- One of two arms that push a track's idler wheel backward to tension its chains.
- Datum: the idler axle's axis, at the face of the side plate beside the arm.
- Axle: 20 mm, passes through the arm. An end screw clamps arm, plate and bearings together with about 15 kN.
- The two side plates stand 130 mm apart. The arm must slide between them by 40 mm when the clamp is slack, and bear on its plate at the axle when tight.
- Steel cross bar: 122 mm long, 25 high, joins both arms from 130 to 150 mm ahead of the axle. A screw pushes on it in line with the wheel, 7 mm outward of its middle.
- Fixed post: its nearest face comes to 165 mm ahead of the axle.
- Wheel screws turn 7.7 mm from the outer plate's face.
- Push along the arm: up to 1,950 N.
- Mud and grit. 80 a year.

The bar is 122 mm long and the gap is 130, which leaves 4 mm for each arm. That also clears the turning screw heads by 3.7 mm. The arm is laser-cut from 4 mm S235, welded to the bar, and zinc plated with the finished fork.

It is 36 mm high, so the 25 mm bar leaves a 5.5 mm ledge above and below for the weld. It ends 156 mm ahead of the axle, 9 mm short of the post at its nearest. A 20.3 mm eye takes the axle.

Two full-thickness arms would fill the gap along their whole length and bind. So the outer face is milled back by 0.5 mm, from 20 mm ahead of the axle to the front end. Only the land round the eye bears on the plate, where the clamp needs it.

A 96 × 16 mm window lightens the middle. The remaining section is 20 × 3.5 mm, so the push gives 1,950 / 70 = 28 MPa.

CAD program (CadQuery, mm):

```python
"""Fork arm. The axle passes through the eye at the origin, which lies on the inner face, 4 mm from the side plate's face; ahead is -X. The outer face, on top, bears on its plate only round the eye, so that the fork slides freely beside the post."""

import cadquery as cq

SLOT_W = 20.3
FORK_T, FORK_H, FORK_REAR, FORK_FRONT, FORK_CORNER, FORK_WINDOW = 4, 36, 18, 156, 3, (96, 16)
FORK_PLAY, FORK_PAD = 0.5, 20  # each arm runs clear of its plate, from so far before the eye

relief = cq.Workplane("XY").box(FORK_FRONT, FORK_H, FORK_PLAY, centered=(False, True, False)).translate(
    (-FORK_PAD - FORK_FRONT, 0, FORK_T - FORK_PLAY)
)

result = (
    cq.Workplane("XY")
    .moveTo((FORK_REAR - FORK_FRONT) / 2, 0)
    .rect(FORK_REAR + FORK_FRONT, FORK_H)
    .extrude(FORK_T)
    .edges("|Z")
    .fillet(FORK_CORNER)
    .moveTo((FORK_REAR - FORK_FRONT) / 2, 0)
    .slot2D(*FORK_WINDOW)
    .cutThruAll()
    .cut(relief)
    .moveTo(0, 0)
    .circle(SLOT_W / 2)
    .cutThruAll()
)
```
